- Gives a light toy enough grip to pull away on smooth floors.
- It goes on a plastic rim 21 mm across and 5 mm wide. Round the rim's middle runs a ridge 1.6 mm wide at its foot and 0.4 mm high.
- Rolling diameter once fitted: 24 to 24.5 mm, which the toy's travel and height depend on.
- The whole toy weighs 0.5 N, of which about four fifths rests on two such tyres. Together they push with up to 0.17 N.
- A leaning child puts 35 N on each.
- Fitted by hand, with no adhesive; it must not creep off. 400,000 a year.

Grip decides the material. The peak push is 0.17 N on about 0.4 N of weight, so the floor contact needs a friction of about 0.4. Hard plastic would slip on tiles; soft TPE should hold. It also moulds in seconds, without curing.

The bore is 20.5 mm, so the ring is stretched by 0.5 mm on the 21 mm rim and grips it all round. A groove 0.4 mm deep and 1.6 mm wide drops over the ridge and keeps it in place sideways.

The ring is 1.75 mm thick, or 1.35 mm at the groove. It is moulded 24 mm across and grows to about 24.4 mm on the rim. The ring is 4 mm wide, half a millimetre inside the rim on each side, and its outer edges are rounded by 0.7 mm. The mould parts round the middle of the tread, and the ring strips off a core.

The part in OpenSCAD (millimetres):

```openscad
// Tyre.

$fn = 192;

WHEEL_D = 24;
RIM_D = 21;
TYRE_W = 4;
TYRE_STRETCH = 0.25;
RIDGE_H = 0.4;  // round the rim, in a groove of the tyre
RIDGE_W = 1.6;
EDGE_R = 0.7;

eps = 0.01;

bore = RIM_D / 2 - TYRE_STRETCH;

module groove() {
    polygon([
        [bore - eps, (TYRE_W - RIDGE_W) / 2],
        [bore, (TYRE_W - RIDGE_W) / 2],
        [bore + RIDGE_H, TYRE_W / 2],
        [bore, (TYRE_W + RIDGE_W) / 2],
        [bore - eps, (TYRE_W + RIDGE_W) / 2]
    ]);
}

module section() {
    difference() {
        hull() {
            translate([bore, 0])
                square([WHEEL_D / 2 - EDGE_R - bore, TYRE_W]);
            for (y = [EDGE_R, TYRE_W - EDGE_R])
                translate([WHEEL_D / 2 - EDGE_R, y])
                    circle(r = EDGE_R, $fn = 96);
        }
        groove();
    }
}

rotate_extrude()
    section();
```
